An electric screwdriver of 0.55 kg stands upright on a moving arm, its 28 mm nose already centred in a bored seat there. It still has to be held upright and kept from turning under 2 N m, and must come out for service. Above the arm's face, the nose is cylindrical up to a 37 mm shoulder at 24 mm. On either side of the axis stands a post 19 mm high and 36 mm deep, between 19 and 32 mm out, with an M4 screw passing down into the arm 25.5 mm out. Plan for 300 pieces a year.

The seat in the arm already locates the screwdriver, so a second fixed seat would fight it. This clamp therefore finds its place on the nose first and is screwed down afterwards; its 4.5 mm holes give the M4 screws 0.25 mm of play all round.

It is milled from 6061 plate and painted black, with the bore masked. A 5 mm flange lies on both posts and ends at 24 mm, where the screwdriver's shoulder rests. Below it a collar, 37 mm wide, hangs between the posts with 0.5 mm free on each side and stops 2 mm above the arm. That makes the 28 mm bore 22 mm long, enough to keep the driver upright.

One M6 set screw in the 6 mm front wall stops rotation. The torque of 2 N m makes 2 / 0.014 = 143 N at the nose's surface. With friction of 0.15 on both sides the screw must press with about 480 N, easy for an M6.

The model, in CadQuery:

```python
"""Driver clamp. The screwdriver's axis stands at x = 0, y = 235, the arm's face lies at z = 378, and the front is toward -y."""

import cadquery as cq

CLEARANCE = {3: 3.4, 4: 4.5, 5: 5.5, 6: 6.6}
PICKUP_Y = 235
ARM_X = 32
ARM_Z = (358, 378)
POST_W = 13
POST_H = 19
POST_SCREWS = [(x, PICKUP_Y) for x in (-25.5, 25.5)]
CLAMP_Z, CLAMP_BORE, CLAMP_WALL, CLAMP_SCREW_Z = (380, ARM_Z[1] + POST_H, 402), 28, 6, 389
LEAD_IN = 0.4

(low, flange, top), half = CLAMP_Z, CLAMP_BORE / 2 + CLAMP_WALL

barrel = (
    cq.Workplane("XY", origin=(0, PICKUP_Y, low))
    .rect(2 * (ARM_X - POST_W) - 1, 2 * half)
    .extrude(flange - low)
    .edges("|Z")
    .fillet(3)
)

clamp = (
    cq.Workplane("XY", origin=(0, PICKUP_Y, flange))
    .rect(2 * ARM_X, 2 * 20.5)
    .extrude(top - flange)
    .edges("|Z")
    .chamfer(4)
    .union(barrel)
)

# A bored H7 seat with its lead-in.
clamp = (
    clamp.copyWorkplane(cq.Workplane("XY", origin=(0, PICKUP_Y, top)))
    .cskHole(CLAMP_BORE, CLAMP_BORE + 2 * LEAD_IN, 90)
)

clamp = (
    clamp.copyWorkplane(cq.Workplane("XY", origin=(0, 0, top)))
    .pushPoints(POST_SCREWS)
    .hole(CLEARANCE[4], top - flange)
)

# M6 clamp screw, through the front wall only
clamp = (
    clamp.copyWorkplane(cq.Workplane("XZ", origin=(0, PICKUP_Y - half, CLAMP_SCREW_Z)))
    .hole(6, CLAMP_WALL + 1)
)

result = clamp
```
